- Turns the screw that lays a winch's rope evenly on its drum; one turn for every two of the drum.
- Datum: a flat shield behind the gears; distances count away from it.
- Driver: 38 teeth, module 2, 20°, on the drum's shaft, 114 mm away; its teeth lie from 1.5 to 15.5 mm.
- Screw's shaft: 10 mm across, ends at 27.5 mm, with a 4 mm cross hole at 21.5 mm for a spring pin.
- Room: radius 80 mm round the shaft, up to 40 mm from the shield.
- Speed: 108 rpm, in both directions.
- Torque: a load swinging 20° pushes the rope guide with 670 N; at 12 mm a turn and an efficiency of a third, the screw needs 3.8 N m for that.
- Damp air, −20 to 40 °C. Nobody will grease it.
- 1,000 a year.

Half the driver's speed means 76 teeth, and module 2 then gives the 114 mm between shafts: (38 + 76) × 2 / 2. The tips stand on 156 mm, inside the room.

The load is small. 3.8 N m at a radius of 76 is 50 N, about 4 MPa at the root of a tooth 14 wide. So the gear can be acetal, which runs dry and doesn't rust. Each tooth is thinned by 0.25 for backlash, since plastic grows with warmth.

A hub, 28 across and 12 long, points away from the shield and ends flush with the shaft. The spring pin crosses its middle and bears on 9 mm of plastic at each side, at under 6 MPa. A key would need a longer hub on such a thin shaft.

It is turned from rod, hobbed and cross-drilled. A thousand a year wouldn't repay a precise gear mould.

The model, in CadQuery:

```python
"""Wind gear. Its z = 0 lies where hub and teeth meet, 15.5 mm from the shield, and z points toward the shield."""

import math
import cadquery as cq


def cos(a):
    return math.cos(math.radians(a))


def sin(a):
    return math.sin(math.radians(a))


def polar(r, a):
    return r * cos(a), r * sin(a)


GEAR_MODULE, GEAR_TEETH, GEAR_X, GEAR_W = 2, 76, -132, 14
WIND_JOURNAL = 10
GEAR_PIN_X, GEAR_PIN_D, GEAR_HUB_L = GEAR_X - 6, 4, 12
GEAR_BACKLASH, GEAR_BORE, GEAR_HUB = 0.25, WIND_JOURNAL + 0.05, 28

pitch_r = GEAR_MODULE * GEAR_TEETH / 2
base, root, tip = pitch_r * cos(20), pitch_r - 1.25 * GEAR_MODULE, pitch_r + GEAR_MODULE


def involute(r):
    a = math.acos(min(base / r, 1))
    return math.degrees(math.tan(a) - a)


def flank(r):
    return 90 / GEAR_TEETH - math.degrees(GEAR_BACKLASH / 2 / pitch_r) + involute(pitch_r) - involute(r)


outline = cq.Workplane("XY").moveTo(*polar(root, -flank(root)))
for n in range(GEAR_TEETH):
    middle = 360 * n / GEAR_TEETH
    if n > 0:
        outline = outline.lineTo(*polar(root, middle - flank(root)))
    outline = (
        outline
        .threePointArc(polar(pitch_r, middle - flank(pitch_r)), polar(tip, middle - flank(tip)))
        .lineTo(*polar(tip, middle + flank(tip)))
        .threePointArc(polar(pitch_r, middle + flank(pitch_r)), polar(root, middle + flank(root)))
    )
gear = outline.close().extrude(GEAR_W)

hub = cq.Workplane("XY").circle(GEAR_HUB / 2).extrude(-GEAR_HUB_L)
bore = (
    cq.Workplane("XY")
    .workplane(offset=-GEAR_HUB_L)
    .circle(GEAR_BORE / 2)
    .extrude(GEAR_HUB_L + GEAR_W)
)
cross_hole = (
    cq.Workplane("YZ")
    .center(0, GEAR_PIN_X - GEAR_X)
    .circle(GEAR_PIN_D / 2)
    .extrude(GEAR_HUB / 2 + 1, both=True)
)

result = gear.union(hub).cut(bore).cut(cross_hole)
```
